Carry the spindle motor of a desktop mill on its head plate, and let the fitter tension the belt. Volume: 450 a year.

Datum: the plate's front face, midway between two M4 threads at x ±14; z up, y forward.
- The motor stands upright, shaft down, with its axis at x 0, y 26 and its mounting face at z = 12.5. It is 36 mm in diameter and weighs 0.29 kg. It has a 13 mm pilot, 2 mm high, and four M3 threads on a 25 mm circle, in a square along x and y.
- The pulley's hub, 20 mm in diameter, ends at z = 2.5.
- The belt runs along x at z = −8.5 and needs ±1 mm of adjustment. At the motor's peak of 0.25 N m it pulls with 22 N on top of its tension.
- Neighbours stand at x 32 and −33; the head's cover is at y 59.
- Two M4 cap heads, 7 mm in diameter and 4 mm high, stand on the plate's front at x −22.5, z −5.5 and 11.5, on the side away from the spindle.

The motor gets warm and turns at 15,000 rpm.

The forces are small, but the shaft has to stay parallel to the plate or the belt climbs its flange. One milled bracket in 6061 keeps both faces true and leads heat into the plate.

An 8 mm shelf carries the motor. Its underside at z = 4.5 clears the hub by 2 mm. Bare M3 heads are 3 mm high and would overlap the hub's edge, so they are sunk 3.3 mm. A 13.1 mm bore takes the pilot.

The flange is 38 mm wide and 5 mm thick, and reaches 9 mm below the shelf, which gives the M4 heads room. Its two holes are slots with 1 mm of play each way along x: slide, tension, tighten. With a plain edge, though, the shelf couldn't slide away from the spindle: at x −19 it would already touch the two screw heads on the plate, and the whole 1 mm that tensions the belt would be missing. So that edge has two round recesses of 5 mm radius, centred on the heads at x −22.5, z −5.5 and 11.5, and cut right through along y; they leave 0.5 mm of air at full travel and 2 mm of metal beside the slot. The shelf narrows to 28 mm at the front.

The part in CadQuery (millimetres):

```python
"""Motor shelf. It slides on the slots in its flange to tension the spindle's belt.
Drawn about the spindle's axis, with y to the rear; x and z run as in the brief, whose datum lies here at x -48, y 26, z 81.5."""

import cadquery as cq

SIDES = (-1, 1)
CLEARANCE = {2.5: 2.9, 2.9: 3.4, 3: 3.4, 4: 4.5, 5: 5.5, 6: 6.6}
COUNTERBORE = {3: 6.2, 4: 8, 5: 9.5, 6: 11}
LEAD_IN = 0.5                                  # chamfer at seats and shaft ends
CARRIAGE_Z = 39
CARRIAGE_T = 8
TAKE_UP = 1                                                              # each belt's motor slides this far either way in its slots
FLOOR_T = 8
WEB_H = 7
WEB_TOP = CARRIAGE_Z + CARRIAGE_T + WEB_H
BEAM_Y = 147
SADDLE_Y = BEAM_Y - WEB_TOP - FLOOR_T
SPINDLE_Y = -3
PLATE_T = 8
PLATE_BACK = SADDLE_Y - WEB_TOP - SPINDLE_Y
PLATE_FRONT = PLATE_BACK - PLATE_T
MOTOR_X = -48
SHELF_Z = 86
SHELF_T = 8
FLANGE_T, FLANGE_H, FLANGE_BOLT = 5, 9, 14                               # under the motor's shelf
MOTOR_HOLES = [(x, y) for x in (-8.8, 8.8) for y in (-8.8, 8.8)]         # on its 25 mm circle

SHELF_BOLTS = [(MOTOR_X + s * FLANGE_BOLT, SHELF_Z - FLANGE_H / 2) for s in SIDES]
PLATE_HEADS, RECESS_D = [(MOTOR_X - 22.5, z) for z in (76, 93)], 10   # M4 heads on the plate, and the recesses that keep the sliding shelf clear of them

wide, face, top = FLANGE_BOLT + 5, PLATE_FRONT - FLANGE_T, SHELF_Z + SHELF_T
half = [(wide, PLATE_FRONT), (wide, face), (14, -15)]

shelf = (
    cq.Workplane("XY", origin=(MOTOR_X, 0, SHELF_Z))
    .polyline([(-x, y) for x, y in half] + half[::-1])
    .close()
    .extrude(SHELF_T)
    .edges("|Z and <Y")
    .fillet(5)
)
flange = cq.Workplane("XY", origin=(MOTOR_X, face, SHELF_Z - FLANGE_H)).box(
    2 * wide, FLANGE_T, FLANGE_H + SHELF_T, centered=(True, False, False)
)

result = (
    shelf.union(flange)
    # the motor's boss
    .copyWorkplane(cq.Workplane("XY", origin=(MOTOR_X, 0, top)))
    .cskHole(13.1, 13.1 + 2 * LEAD_IN, 90, depth=SHELF_T)
    # slots for the shelf's bolts
    .copyWorkplane(cq.Workplane("XZ", origin=(0, face, 0)))
    .pushPoints(SHELF_BOLTS)
    .slot2D(2 * TAKE_UP + CLEARANCE[4], CLEARANCE[4])
    .cutBlind(-FLANGE_T)
    # recesses for the plate's screw heads
    .copyWorkplane(cq.Workplane("XZ", origin=(0, PLATE_FRONT, 0)))
    .pushPoints(PLATE_HEADS)
    .circle(RECESS_D / 2)
    .cutBlind(PLATE_FRONT + 15)
    # the motor's screws, with their heads sunk from below
    .copyWorkplane(cq.Workplane(cq.Plane(origin=(MOTOR_X, 0, SHELF_Z), xDir=(1, 0, 0), normal=(0, 0, -1))))
    .pushPoints(MOTOR_HOLES)
    .cboreHole(CLEARANCE[3], COUNTERBORE[3], 3.3, depth=SHELF_T)
)
```
